A vertical ball screw is held axially at its top. Its lower end needs radial support only, and must be free to grow with heat. Datum: screw axis, with z = 0 at the bearing's lower face.

- Bearing: 626 (6 x 19 x 6 mm), pressed on the screw's tail. Above it the screw has a 9 mm neck up to z = 11.
- Back plate: face at y = 18.5, with two 4.5 mm holes at x = ±10.5, z = 5, for M4 screws from behind. A milled shoulder on it locates the part at x = -15.
- A rubber stop ring, 23 mm outside and 13 mm inside, sits on top at z = 10. The nut can press on it with 670 N if the motor stalls.
- A moving plate passes in front at y = -17.5. Free to x = 28 on the right.

Make 300 a year, for indoor use.

The bearing must sit square to the plate and at a fixed distance from its shoulder, yet slide along its own axis. The block is milled from 6061 and left bare.

The seat is 19.01 mm, so the outer ring slides. It is 7 mm deep for a 6 mm bearing, which leaves 1 mm above the ring, so the screw's end can move both ways. Above it a 3 mm web with a 14 mm hole clears the neck and carries the stop ring.

The block is 30 mm wide, and its left side, 15 mm from the axis, is pushed against the shoulder. The front ends at y = -14, 3.5 mm from the passing plate, with 4.5 mm of wall.

A stalled nut tips the block about its lower edge: 670 x 18.5 / 5 = 2.5 kN, or 1.24 kN on each M4 screw. The threads are 8 mm deep for this.

The model, in build123d:

```python
"""Lower bearing block."""

from functools import cache
from math import radians, tan
from build123d import *

PITCH = {3: 0.5, 4: 0.7, 5: 0.8, 6: 1, 8: 1.25}
LEAD_IN = 0.4
RING_GRIP = 0.01
HEAD_BACK = 553
Z_PLATE_T = 10
Z_FACE = HEAD_BACK - Z_PLATE_T
SCREW_Y = 524.5
BEARING_SIDE = 15
LOWER_T, LOWER_HOLES = 10, (-10.5, 10.5)


def under(z, points):
    return [Pos(x, y, z) * Rot(180, 0, 0) for x, y in points]


def back(y, points):
    return [Pos(x, y, z) * Rot(-90, 0, 0) for x, z in points]


def sunk(spots, depth):
    return [spot * Pos(0, 0, -depth) for spot in spots]


DOWN = (Align.CENTER, Align.CENTER, Align.MAX)
CUT = Mode.SUBTRACT


def drill(spots, d, depth, point=False):
    with Locations(*spots):
        Cylinder(d / 2, depth, align=DOWN, mode=CUT)
    if point:
        with Locations(*sunk(spots, depth)):
            Cone(0, d / 2, d / 2 / tan(radians(59)), align=DOWN, mode=CUT)


def tap(spots, m, depth, blind=False):
    drill(spots, m, depth)
    if blind:
        drill(spots, round(m - PITCH[m] + 0.01, 1), depth + 2.5 * PITCH[m], point=True)


def bevel(spots, d, width=LEAD_IN):
    with Locations(*spots):
        Cone(d / 2, d / 2 + width, width, align=DOWN, mode=CUT)


def seat(spots, d, depth):
    """A reamed or bored fit with its lead-in."""
    drill(spots, d, depth)
    bevel(spots, d)


def outline(plane, corners, radius=0):
    with BuildSketch(plane) as sketch:
        Polygon(*corners, align=None)
        if radius:
            fillet(sketch.vertices(), radius)
    return sketch.sketch


def across(axis, start):
    """The sketch plane square to an axis: (y, z) for x, (x, z) for y, (x, y) for z."""
    return {"x": Plane.YZ.offset(start), "y": Plane.XZ.offset(-start), "z": Plane.XY.offset(start)}[axis]


ALONG = {"x": (1, 0, 0), "y": (0, 1, 0), "z": (0, 0, 1)}


def prism(axis, start, end, corners, radius=0, mode=Mode.ADD):
    extrude(outline(across(axis, start), corners, radius), end - start, dir=ALONG[axis], mode=mode)


SCREW_BACK = Z_FACE - SCREW_Y


@cache
def make_lower_bearing_block():
    with BuildPart() as part:
        prism("z", 0, LOWER_T, [(-BEARING_SIDE, -14), (BEARING_SIDE, -14), (BEARING_SIDE, SCREW_BACK), (-BEARING_SIDE, SCREW_BACK)], 1)
        drill(under(0, [(0, 0)]), 14, LOWER_T)
        seat(under(0, [(0, 0)]), 19 + RING_GRIP, 7)  # H7, and 1 deeper than the 626 bearing: this end floats
        tap(back(SCREW_BACK, [(x, LOWER_T / 2) for x in LOWER_HOLES]), 4, 8, blind=True)
    return part.part


result = make_lower_bearing_block()
```
